Two small propeller motors stand out on either side of an airship's gondola, and one part carries both. Stations are measured sideways from the craft's middle.

- Gondola sides: two 3 mm plates, inner faces at ±48.5, each with a slot 8.2 mm fore and aft by 4.2 high. The part must centre itself between them. One plate is fitted after it.
- Motor clips: split sockets 8.2 × 4.1 mm, mouth at ±210, floor at ±222, with a vertical M2 screw at ±216 that draws the socket flat on the part, without play.
- The motor axes are at ±230 and point forward. Their pitch may be 1.5° off at most.
- Each propeller pulls 0.12 N. A careless hand may push a motor with 2 N.
- Leads are tied along it.
- Ten a year, as light as the loads allow.

The hand's push decides the section; the thrust is a seventeenth of it. I use bamboo with the grain along the beam, laser-cut in plan from a 4 mm lath.

The arms are 4 mm square. Just outside the plates the bending stress is 2 × 169.5 / 10.7 = 32 MPa, well within bamboo's strength.

A 4 mm square in a 4.2 mm slot could turn by almost 3°. So the beam widens to 8 mm in the plates and in the clips, which limits the turn in the plates to 0.2 / 8, or 1.4°. Inside the plates it widens again to 11 mm. These shoulders cannot pass the slots and so centre the beam, while the 8 mm ends can be pushed through. Every change of width is spread over 8 mm, except at the shoulder faces and the bevelled tips.

The ends are at ±222 and stop on the clips' floors. The 2.4 mm screw holes are drilled in a jig.

CAD program (CadQuery, mm):

```python
"""Cross beam. Drawn in plan. Its shoulders stand between the side plates, and the tenons at its ends pass through them."""

import cadquery as cq

PLY = 3
INSIDE = 48.5  # half the room between the side plates
OUTSIDE = INSIDE + PLY
BEAM = 4
BEAM_TENON = 8
BEAM_SHOULDER = 11
BEAM_FLARE = 8
SIDE_Y = 230
ARM_END = 20
ARM_FLOOR = 8
ARM_BOLT = 14
M2_HOLE = 2.4

end, tip, root = SIDE_Y - ARM_FLOOR, SIDE_Y - ARM_END - 1, OUTSIDE + 1
rows = [(0, BEAM), (INSIDE - 2 * BEAM_FLARE, BEAM), (INSIDE - BEAM_FLARE, BEAM_SHOULDER), (INSIDE, BEAM_SHOULDER), (INSIDE, BEAM_TENON), (root, BEAM_TENON),
        (root + BEAM_FLARE, BEAM), (tip - BEAM_FLARE, BEAM), (tip, BEAM_TENON), (end - 1, BEAM_TENON), (end, BEAM_TENON - 1)]  # station, width
beam = (
    cq.Workplane("XY")
    .polyline([(width / 2, y) for y, width in rows] + [(-width / 2, y) for y, width in rows[::-1]])
    .close()
    .extrude(BEAM)
    .mirror("XZ", union=True)
    .faces(">Z")
    .workplane(origin=(0, 0, 0))
    .pushPoints([(0, ARM_BOLT - SIDE_Y), (0, SIDE_Y - ARM_BOLT)])
    .hole(M2_HOLE)
)

result = beam
```
